Between the hinge and the fork of a drone's arm runs a short straight link; design that link.

Measured along the arm from the hinge end:
1. The hinge piece enters from 0 to 45 mm with a plug 34.7 mm square. It has an M5 thread in its underside at 27 mm.
2. The fork's shoulder is at 138 mm. A plug of the same section reaches 45 mm back from it, with M5 threads in both sides at 111 mm.
3. Both joints are permanent and must have no play.
4. Four 5 mm power leads and two 2.4 mm signal leads run through.
5. The design lift of the arm's two rotors, 180 N each, bends the hinge end upward with 258 N m, falling to 248 N m at the first screw. With one rotor stopped, the arm is also twisted by 80 N m.

It works outdoors among farm chemicals. Yearly need: 800.

The plugs are square and the load is bending with some twist, so a stock square tube is the whole answer: 6061-T6, 40 mm outside with a 2.5 mm wall, sawn to 138 mm, drilled in a jig and anodised. Its 35 mm bore leaves 0.15 mm a side for epoxy.

The weakest section is at the underside screw hole, where lift pulls the wall. With 5.5 mm taken out, the section modulus is about 3,800 mm³, so 248 N m gives 65 MPa even if the plug carries nothing. Twist comes only with half that bending, and gives 80,000 / (2 x 37.5² x 2.5) = 11 MPa.

The two holes at the fork end go through the side walls at mid height, where bending stress is least. All three are plain clearance holes, because the threads are in the plugs. The flat faces let the screw heads seat without spot facing.

The model, in CadQuery:

```python
"""Inner arm."""

import cadquery as cq

CLEAR = {3: 3.4, 4: 4.5, 5: 5.5}  # clearance holes, ISO 273
FORK_R = 587  # centre to fork
PIVOT_R = 311
ARM_START = 48
ARM, ARM_WALL, ARM_CORNER = 40, 2.5, 4
PLUG_SCREW_IN = 27
FORK_BACK = -90
ARM_L = FORK_R + FORK_BACK - PIVOT_R - ARM_START

bore = (
    cq.Workplane("YZ")
    .rect(ARM - 2 * ARM_WALL, ARM - 2 * ARM_WALL)
    .extrude(ARM_L)
    .edges("|X")
    .fillet(ARM_CORNER - ARM_WALL)
)
bottom_hole = (
    cq.Workplane("XY", origin=(PLUG_SCREW_IN, 0, 0))
    .circle(CLEAR[5] / 2)
    .extrude(-ARM)
)
side_holes = (
    cq.Workplane("XZ", origin=(ARM_L - PLUG_SCREW_IN, 0, 0))
    .circle(CLEAR[5] / 2)
    .extrude(ARM, both=True)
)

arm = (
    cq.Workplane("YZ")
    .rect(ARM, ARM)
    .extrude(ARM_L)
    .edges("|X")
    .fillet(ARM_CORNER)
    .cut(bore)
    .cut(bottom_hole)
    .cut(side_holes)
)

result = arm
```
